- Stiffens a corner of the sheet-steel arch that joins a serving robot's two columns. Two ribs share each corner.
- Datum: where the outer faces of the arch's leg and top would meet.
- The arch is 3 mm sheet, 60 mm wide, with a 6 mm outside bend radius. The leg ends 112 mm below the datum. The top has upturned flanges, but only from 45 mm inward.
- Screw heads, 9.5 mm wide, sit on the leg: 79 mm down at 23 mm to each side of its middle, and 99 mm down in the middle.
- Covers: one 21 mm outside the leg; one over the corner, 11 mm above the datum and rising 0.55 mm per mm inward. Between the two, the inside is rounded to a 22 mm radius.
- A 100 N sideways shove on the head puts about 17 N m into each corner.
- 8,000 a year, indoors.

Bare, the corner is a 60 × 3 mm strip: 17 N m gives 17,000 / 90 = 190 MPa, close to yield, and it would sway like a spring. Two upright ribs, 3 mm thick and 17 mm deep, raise the strip's stiffness from 135 to about 9,100 mm⁴ and bring the stress below 30 MPa where they have their full depth. At the bend, the slanted cut leaves them only 7.9 mm deep: there it is about 1,500 mm⁴ and 95 MPa, which is 40% of the steel's yield of 235 MPa.

The rib is a flat L, laser-cut from the same mild steel as the arch, because it is welded to it. The two are zinc plated together afterwards.

It wraps the outside of the bend, and its inner corner has the bend's 6 mm radius. Along the top it runs 75 mm inward, 30 mm past the start of the flanges, so no soft strip is left between. Down the leg it tapers off 4 mm before the end. Its outer corner is cut at a slant to clear the sloping cover. At 3 mm it fits between the screw heads.

The part in OpenSCAD (millimetres):

```openscad
// Corner rib. Lies on the outside of the beam's leg and top, so that the arch
// braces the uprights; drawn flat, x across the robot and y up. The datum, where
// the outer faces of leg and top would meet, is at x = 210, y = 1062.

$fn = 96;

UPRIGHT_X = 202;
UPRIGHT_WALL = 5;
UPRIGHT_BACK = UPRIGHT_X + UPRIGHT_WALL;
BEAM_HOLES = [[-23, 983], [23, 983], [0, 963]];
BEAM_T = 3;
BEAM_TOP = 1062;
BEAM_FROM = 950;
RIB_DEPTH = 17;
RIB_END = 135;

function xy(corner) = [corner[0], corner[1]];
function unit(v) = v / norm(v);

// The points of one corner, rounded to radius r between the directions come and go.
function corner_arc(tip, r, come, go) =
    let (
        turn = atan2(cross(come, go), come * go),
        side = sign(turn) * r,
        heading = atan2(come[1], come[0]),
        start = tip - come * r * tan(abs(turn) / 2),
        centre = start + side * [-come[1], come[0]],
        steps = max(1, ceil($fn * abs(turn) / 360))
    )
    r == 0 ? [tip] :
    [for (i = [0 : steps])
        let (a = heading + turn * i / steps)
        centre + side * [sin(a), -cos(a)]];

// A sketch from anticlockwise corners [u, v, radius].
module outline(corners) {
    n = len(corners);
    polygon([
        for (k = [0 : n - 1])
            let (
                tip = xy(corners[k]),
                come = unit(tip - xy(corners[(k + n - 1) % n])),
                go = unit(xy(corners[(k + 1) % n]) - tip)
            )
            each corner_arc(tip, corners[k][2], come, go)
    ]);
}

x = UPRIGHT_BACK + BEAM_T;

module rib() {
    linear_extrude(height = BEAM_T)
        outline([
            [x, BEAM_FROM + 4, 0],
            [x + 5, BEAM_FROM + 4, 1],
            [x + RIB_DEPTH, BEAM_HOLES[0][1], 20],
            [x + RIB_DEPTH, BEAM_TOP - 2, 4],
            [x - RIB_DEPTH - 4, BEAM_TOP + RIB_DEPTH, 10],
            [RIB_END + 25, BEAM_TOP + RIB_DEPTH, 10],
            [RIB_END, BEAM_TOP + 5, 1],
            [RIB_END, BEAM_TOP, 0],
            [x, BEAM_TOP, 2 * BEAM_T]
        ]);
}

rib();
```
